A glass lifter carries 294 kg of steel ballast on each side of its column, and this part anchors the ballast of both sides at one of two points, 303 mm apart and level with each other. The column's two upright plates are 10 mm thick with outer faces 120 mm apart; the ballast lies flat against those faces, and an M20 bolt from each side reaches 36 mm inside the outer face, on a common axis. The filler steel between the plates can be drilled to suit, the machine jolts over site floors in the rain, and 120 are needed a year.

A 10 mm plate gives an M20 bolt too little thread, and a nut behind it could not be reached once the column is closed. So I run one bar right through both plates and tap it from each end. The bolts then pull against each other through the bar and not on the plates.

It is turned from S355, which welds well, 40 mm in diameter and 120 mm long, so its ends finish level with the plates. Each thread is 40 mm deep for the bolt's 36 mm. The core holes run 10 mm further for the tap and still leave solid metal in the middle. With 40 mm outside there is 10 mm of wall round the thread.

A 3 mm chamfer at each end takes the weld. Dressed flush, it lets the ballast sit flat, so the bolts' clamping carries the weight by friction.

The model, in CadQuery:

```python
"""Weight tie."""

import cadquery as cq

PITCH = {3: 0.5, 5: 0.8, 6: 1, 8: 1.25, 10: 1.5, 12: 1.75, 16: 2, 20: 2.5}
COLUMN_HALF = 60
TIE_D = 40


def tapped(m, mouth, depth):
    """A blind thread, with its core hole drilled four pitches deeper."""
    core, deep = m - PITCH[m], depth + 4 * PITCH[m]
    return (
        cq.Workplane("XZ")
        .polyline([
            (0, mouth),
            (m / 2, mouth),
            (m / 2, mouth - depth),
            (core / 2, mouth - depth),
            (core / 2, mouth - deep),
            (0, mouth - deep - 0.3 * core),
        ])
        .close()
        .revolve(360, (0, 0, 0), (0, 1, 0))
    )


thread = tapped(20, COLUMN_HALF, 40)

result = (
    cq.Workplane("XY")
    .circle(TIE_D / 2)
    .extrude(COLUMN_HALF, both=True)
    .faces("<Z or >Z")
    .edges()
    .chamfer(3)
    .cut(thread)
    .cut(thread.mirror("XY"))
)
```
